This half of the left ankle cover joins a toy robot's body to its foot and passes up to 55 N down for ten seconds. Places are (forward, height above floor); depth is from the seam toward the robot's middle.

- Pelvis: wall 13.2 to 14.8 deep, with an opening 12.1 long and 9.3 high centred at (0, 30.5). It closes round this part from front and back; no motion. A plug 7.8 x 4.5 must pass. It overhangs at height 47.6.
- Drive case, which takes the load: top at (-8.7, 32.8), only to depth 1.8, and a motor strap at x = 11, radius 11.2 about height 23, flat at depth 8.7. A screw's boss, 6.2 across, stands at (-1.5, 34.6) up to depth 2.4, and on it the screw's head, 3.8 across, up to depth 4.1; both must stay clear.
- Outer half: post 4.2 across, 1 past the seam, at (11, 37.7), for a 2 x 6 screw; peg 2.4 x 2 at (21.6, 36.6).
- Shoe lip: a line with corners at (33, 30.6), (20, 22.6), (3, 15.4), (-11.5, 20.5), (-19, 26.4), rounded to radii of 25, 20, 26, 12 and 6, and nearly level beyond the first and the last; inner face 11 deep.

200,000 a year.

The 55 N arrives at the pelvis opening and must reach the drive case without bending the dome between them. That decides the inside.

The outside is a 1.4 mm dome in injection-moulded ABS, whose skirt runs 3 mm down inside the shoe's lip. From it a hollow spigot, 12 x 9, enters the pelvis. Its bore narrows to about 8.5 x 5.5, enough for the plug. Hooks above and below reach 1.5 behind the pelvis wall. The pelvis closes round them, so they never have to flex. Windows under the hooks let the mould open without side cores.

A pad stiffens the dome round the spigot. Behind it a beam 1 mm thick ties the spigot's root to a rib over the case's top at the rear and to the screw's tube at the front. From that tube, two ribs run down and sit on the motor strap. The peg's hole sets the two halves' angle, so one screw is enough.

The part in CadQuery (millimetres):

```python
"""Left inner cover."""

import math
import cadquery as cq

WALL, RIB, DRAFT, RIB_DRAFT = 1.6, 1.2, 1, 0.6
SLIP = 0.05
FAR = 45  # beyond any half shell
CLEAR_D = 2.2
BOSS_D = 4.2
POCKET_D = 4.4
TUBE_D = 6.6
NEST, SEAT, LEAD = 1, 2.4, 0.3  # a boss enters its twin; a screw's head above the seam; lead-in
PELVIS_HALF = 13.8
HIP_Z0, HIP_Z1, HIP_HALF, HIP_HOOK, HIP_HOOK_T, HIP_PAD_Z = 26, 35, 6, 1.5, 2.4, 20  # a motor's plug, 7.8 x 4.5 at most, passes its bore of 8.5 x 5.5
HIP_BEAM, HIP_BEAM_START = (33.6, 34.6), 5
FOOT_Y = 27
COVER_ROWS = ((12, -29.6, 39.4, 13.2, 10.9, 3.5), (20, -28.6, 38.9, 13, 10.9, 3.5), (26, -25, 37.3, 12.1, 10.9, 3.5),
              (31, -20, 35.6, 10.9, 10.5, 3.4), (36, -13.6, 32.3, 9, 9.2, 3.2), (40, -6.8, 27.4, 6.7, 7.1, 2.9),
              (43, 0.6, 21.8, 4.1, 4.5, 2.6), (44.7, 7.6, 15.8, 1.5, 1.7, 2.3), (45, 10.8, 12.8, 0.4, 0.45, 2))
SHOE_LIP = ((48, 30.6), (33, 30.6, 25), (20, 22.6, 20), (3, 15.4, 26), (-11.5, 20.5, 12), (-19, 26.4, 6), (-40, 26))
SKIRT = 3
SKIRT_END = -26.3
COVER_WALL = 1.4
LACES, LACE_HALF, LACE_R = ((23.2, 42, 62), (28.8, 38.7, 50), (33.3, 34.3, 38)), 3.7, 1.3  # place, and the way it stands out
TONGUE_HALF, TONGUE_H = 2.1, 0.35  # the strip under the laces
COVER_SCREW, COVER_PEG, PEG_D = (11, 37.7), (21.6, 36.6), 2.4
SADDLE_T, SADDLE_PITCH, SADDLE_Z = 1.1, 3, 18
MODULE = 0.5
CROWN_TEETH = 30
CROWN_AT = (-8.7, 23)
MOTOR_D = 20.1
MOTOR_FLATS = 15.1
CASE_WALL = 1.1
GEAR_GAP = 0.3
CASE_EAR_T = 2


def eased(rows, count):
    """Rows at even steps on curves that pass through the given ones without overshooting them."""
    steps = [math.hypot(b[0] - a[0], max(abs(v - u) for u, v in zip(a[1:4], b[1:4]))) for a, b in zip(rows, rows[1:])]
    rates = [[(v - u) / h for u, v in zip(a, b)] for a, b, h in zip(rows, rows[1:], steps)]
    slopes = [rates[0]]
    for a, b, g, h in zip(rates, rates[1:], steps, steps[1:]):
        slopes.append([3 * (g + h) * p * q / ((2 * h + g) * q + (h + 2 * g) * p) if p * q > 0 else 0 for p, q in zip(a, b)])
    slopes.append(rates[-1])
    out = []
    for i in range(count):
        s, k = i * sum(steps) / (count - 1), 0
        while k < len(steps) - 1 and s > steps[k]:
            s, k = s - steps[k], k + 1
        t, h = s / steps[k], steps[k]
        out.append([(1 + 2 * t) * (1 - t) ** 2 * a + t * (1 - t) ** 2 * h * p + t * t * (3 - 2 * t) * b + t * t * (t - 1) * h * q
                    for a, b, p, q in zip(rows[k], rows[k + 1], slopes[k], slopes[k + 1])])
    return out


def walled(rows, wall, count):
    """The rows of the surface that lies wall inside these (outside, if negative), closed at the top."""
    fine, out = eased(rows, 1500), []
    pick, reach = (min, -1) if wall > 0 else (max, 1)
    low, high = rows[0][0], rows[-1][0]
    for y, *_, n in eased(rows, count):
        y = low + (y - low) * (1 - wall / (high - low))
        near = [(r, reach * math.sqrt(max(wall**2 - (r[0] - y) ** 2, 0))) for r in fine if abs(r[0] - y) <= abs(wall) + 1e-6]
        x0, x1, depth = (pick(way * r[i] + d for r, d in near) * way for i, way in ((1, -1), (2, 1), (3, 1)))
        out.append((y, x0, x1, depth, n))
    return out


def station(y, x0, x1, depth, n, draft):
    """The section at height y: x0 to x1 wide on the seam, which it leaves with draft.
    n: 2 an ellipse, 4 nearly square."""
    half = (x1 - x0) / 2
    sunk = (math.tan(math.radians(draft)) * depth / half) ** (1 / (n - 1))
    half, high = half / (1 - sunk**n) ** (1 / n), depth / (1 - sunk)
    points = []
    for k in range(32):
        s, c = math.sin(k * math.pi / 16), -math.cos(k * math.pi / 16)
        r = (abs(s) ** n + abs(c) ** n) ** (-1 / n)
        points.append(cq.Vector((x0 + x1) / 2 + half * r * s, y, high * (r * c - sunk)))
    return cq.Wire.assembleEdges([cq.Edge.makeSpline(points, periodic=True, parameters=list(range(33)))])


def hull(rows, wall=0, count=20):
    """The half body lofted upward through rows of (y, x0, x1, depth, n), or the body that lies wall inside it."""
    stations = walled(rows, wall, count) if wall else eased(rows, count)
    body = cq.Solid.makeLoft([station(*r, 1.3 * DRAFT) for r in stations])
    return cq.Workplane(obj=body).intersect(cq.Solid.makeBox(400, 400, 100, cq.Vector(-200, -200, 0)))


def outline(points, inset=0, z=0):
    """The anticlockwise outline through points (x, y) or (x, y, corner radius), moved inward."""
    corners, spots = [cq.Vector(p[0], p[1], z) for p in points], []
    for k, p in enumerate(corners):
        a, b = (p - corners[k - 1]).normalized(), (corners[(k + 1) % len(corners)] - p).normalized()
        at, turn = p + cq.Vector(0, 0, 1).cross(a + b) * (inset / (1 + a.dot(b))), math.atan2(a.cross(b).z, a.dot(b))
        r = max(points[k][2] - math.copysign(1, turn) * inset, 0.2) if len(points[k]) > 2 else 0
        run = r * math.tan(abs(turn) / 2)
        spots.append((at - a * run, at + b * run, a, r))
    edges = []
    for (start, end, way, r), after in zip(spots, spots[1:] + spots[:1]):
        edges += ([cq.Edge.makeTangentArc(start, way, end)] if r else []) + [cq.Edge.makeLine(end, after[0])]
    return cq.Wire.assembleEdges(edges)


def prism(points, z0, z1, draft=DRAFT):
    """The outline, true at z0, drawn to z1 and narrowing by the draft (widening, if that is negative)."""
    lean = abs(z1 - z0) * math.tan(math.radians(draft))
    return cq.Solid.makeLoft([outline(points, 0, z0), outline(points, lean, z1)], True)


def oblong(x0, x1, y0, y1, r=0):
    return [(x, y, r) if r else (x, y) for x, y in ((x0, y0), (x1, y0), (x1, y1), (x0, y1))]


def rod(at, d, z0, z1, draft=0):
    """A round post or hole, d across at z0, narrowing toward z1 by the draft."""
    base, up = cq.Vector(*at, z0), cq.Vector(0, 0, 1)
    lean = (z1 - z0) * math.tan(math.radians(draft))
    return cq.Solid.makeCone(d / 2, d / 2 - lean, z1 - z0, base, up) if draft else cq.Solid.makeCylinder(d / 2, z1 - z0, base, up)


def tube(at):
    return rod(at, TUBE_D, 0, FAR, -RIB_DRAFT)


def nest(at):
    r, hole = BOSS_D / 2 + SLIP, CLEAR_D / 2
    return (
        cq.Workplane("XZ", origin=(*at, 0))
        .polyline([(0, 0), (r + LEAD / 2, 0), (r, LEAD), (r, NEST), (hole, NEST), (hole, SEAT), (0, SEAT)])
        .close()
        .revolve(360, (0, 0, 0), (0, 1, 0))
    )


def pocket(at):
    return rod(at, POCKET_D, SEAT, FAR, -RIB_DRAFT)


COVER_INNER = tuple((z, heel, toe, inner, n) for z, heel, toe, _, inner, n in COVER_ROWS)


def cover_skin(rows):
    """The dome over a shoe, with half of the tongue and of each lace; its skirt ends inside the lip."""
    hem = [(x, z - SKIRT, *r) for x, z, *r in reversed(SHOE_LIP)]
    lace = (
        cq.Workplane()
        .slot2D(3.6 * LACE_R, 2.2 * LACE_R)
        .extrude(LACE_HALF, taper=2)
        .faces(">Z")
        .edges()
        .fillet(0.9 * LACE_R)
        .translate((-0.8 * LACE_R, 0, 0))
    )
    tongue = hull(rows, -TONGUE_H).intersect(
        prism(oblong(LACES[0][0] - LACE_R / 2, 60, SHOE_LIP[0][1] + 0.2, 60), 0, TONGUE_HALF)
    )
    skin = (
        hull(rows)
        .intersect(prism([(SKIRT_END, hem[0][1]), *hem[1:], (hem[-1][0], 60), (SKIRT_END, 60)], 0, 20))
        .union(tongue)
    )
    for x, y, slope in LACES:
        skin = skin.union(lace.rotate((0, 0, 0), (0, 0, 1), slope).translate((x, y, 0)))
    return skin


def gussets(z):
    """Ribs by which the robot's weight passes from the dome to the drive: one to the screw's post, one down on the gear case"""
    crown_x, crown_y = CROWN_AT
    feet = (*COVER_SCREW, z), (crown_x, crown_y + (CROWN_BAY + 0.3) / 2 + SLIP, 0)
    return [prism(oblong(x - RIB / 2, x + RIB / 2, y, 50), start, 20, -RIB_DRAFT) for x, y, start in feet]


def saddles():
    """Two ribs from the screw's post down the wall, which sit on the strap round the motor"""
    x, y = COVER_SCREW
    r = CRADLE_R + CASE_WALL + SLIP
    strap = (
        cq.Workplane("YZ", origin=(x - 5, CROWN_AT[1], 0))
        .circle(r)
        .extrude(10)
        .intersect(prism(oblong(x - 6, x + 6, 0, 50), 0, MOTOR_FLATS / 2 + CASE_WALL + 2 * SLIP))
    )
    ribs = cq.Workplane()
    for at in (x - SADDLE_PITCH / 2, x + SADDLE_PITCH / 2):
        ribs = ribs.add(
            cq.Workplane(obj=prism(oblong(at - SADDLE_T / 2, at + SADDLE_T / 2, SADDLE_Z, y), CASE_EAR_T + LEAD, 20, -RIB_DRAFT))
            .cut(strap)
        )
    return ribs.vals()


HIP_FACE = FOOT_Y - PELVIS_HALF - SLIP  # the pelvis's side, from the shoe's seam
HIP_CATCH = HIP_FACE + WALL + 0.2


def inner_cover_skin():
    # a hollow spigot on a stiffening pad; its two hooks lie behind the pelvis's wall
    return (
        cover_skin(COVER_INNER)
        .union(prism(oblong(-HIP_HALF, HIP_HALF, HIP_Z0, HIP_Z1), HIP_FACE, HIP_CATCH + HIP_HOOK_T, RIB_DRAFT))
        .union(prism(oblong(-HIP_HALF - 1.2, HIP_HALF + 1.2, HIP_PAD_Z, HIP_Z1, 1.1), HIP_FACE, 6, -RIB_DRAFT))
        .union(prism(oblong(WALL - HIP_HALF, HIP_HALF - WALL, HIP_Z0 - HIP_HOOK, HIP_Z1 + HIP_HOOK), HIP_CATCH, HIP_CATCH + HIP_HOOK_T, RIB_DRAFT))
        .cut(pocket(COVER_SCREW))
    )


def inner_cover_hollow():
    half, end, (low, high) = HIP_HALF - WALL, COVER_SCREW[0] - SADDLE_PITCH / 2, HIP_BEAM
    beam = [(CROWN_AT[0], low), (end, low), (end, high + 1.6), (end - 1.2, high + 1.6), (end - 2, high), (CROWN_AT[0], high)]
    hollow = (
        hull(COVER_INNER, COVER_WALL)
        .union(prism(oblong(-half, half, HIP_Z0 + WALL, HIP_Z1 - WALL), 5, HIP_CATCH + HIP_HOOK_T + 1, RIB_DRAFT))
        .union(prism(oblong(0.3 - HIP_HALF, HIP_HALF - 0.3, HIP_PAD_Z + COVER_WALL, HIP_Z0 - 0.5), 5, HIP_FACE - COVER_WALL))
    )
    for y0, y1 in ((HIP_Z0 - HIP_HOOK - 0.3, HIP_Z0 + 0.15), (HIP_Z1 - 0.15, HIP_Z1 + HIP_HOOK + 0.3)):
        hollow = hollow.union(prism(oblong(-half - 0.2, half + 0.2, y0, y1), HIP_CATCH, 4, -RIB_DRAFT))  # windows under the hooks
    hollow = hollow.cut(prism(beam, HIP_BEAM_START, 20, -RIB_DRAFT))  # it ties the spigot's root to the rear gusset and the screw's post
    for post in (tube(COVER_SCREW), *gussets(LEAD), rod(COVER_PEG, PEG_D + 2, 0, 20, -RIB_DRAFT), *saddles()):
        hollow = hollow.cut(post)
    return hollow.union(nest(COVER_SCREW)).union(rod(COVER_PEG, PEG_D + 2 * SLIP, 0, 2.8))


def make_left_inner_cover():
    return inner_cover_skin().cut(inner_cover_hollow())


CROWN_R = MODULE * CROWN_TEETH / 2
CROWN_FACE = 1.3
CROWN_BAY = 2 * (CROWN_R + CROWN_FACE / 2 + 0.1 + GEAR_GAP + CASE_WALL)  # the diameter of the gear's bay, with its wall
CRADLE_R = MOTOR_D / 2 + SLIP


result = make_left_inner_cover()
```
